The owner of a table clock sets the time by turning an arbor that comes out at the front of the movement. This part is what the fingers hold.

- The arbor is 2.99 mm thick and ends in a shoulder, 0.1 mm in front of a fixed bridge. Beyond the shoulder is an M2.5 stud, 4.2 mm long.
- The bridge's hole for the arbor is 3.8 mm.
- Setting forwards is clockwise from the front. A full day takes 24 turns against a light friction clutch.
- The part must come off for service and must not unscrew when the time is set forwards.
- Fingertips should not rub on the bridge.
- It turns with the arbor, once an hour, in full view among gilt plates.
- 1,000 a year.

I turn the knob from free-machining brass and gild it to match the plates.

It screws straight on the M2.5 stud until it meets the arbor's shoulder. Setting forwards is clockwise and so tightens the ordinary right-hand thread. Turning back could loosen it, which I accept because the clutch is light. The hole is 6 mm deep for the 4.2 mm stud and stays blind, so the front face is whole.

A neck, 5.5 mm across and 4 mm long, holds the head away from the bridge and makes room for fingertips behind it. It is also wider than the bridge's 3.8 mm hole, so it limits how far the arbor can move back. The head is 9.5 mm across and 3.7 mm thick, with a smooth rim.

The model, in OpenSCAD:

```openscad
// Knob.

$fn = 96;

KNOB_HOLE = 6;

stem_d = 5.5;
stem_h = 4;
head_d = 9.5;
height = 7.7;
chamfer = 0.2;

// screwed against the arbor's shoulder
d = 2.5;

eps = 0.01;

module knob() {
    rotate_extrude()
        polygon([
            [0, 0],
            [stem_d / 2 - chamfer, 0],
            [stem_d / 2, chamfer],
            [stem_d / 2, stem_h],
            [head_d / 2, stem_h],
            [head_d / 2, height - chamfer],
            [head_d / 2 - chamfer, height],
            [0, height]
        ]);
}

module hole() {
    rotate_extrude()
        polygon([
            [0, -eps],
            [d / 2, -eps],
            [d / 2, KNOB_HOLE],
            [0, KNOB_HOLE + 0.3 * d]
        ]);
}

difference() {
    knob();
    hole();
}
```
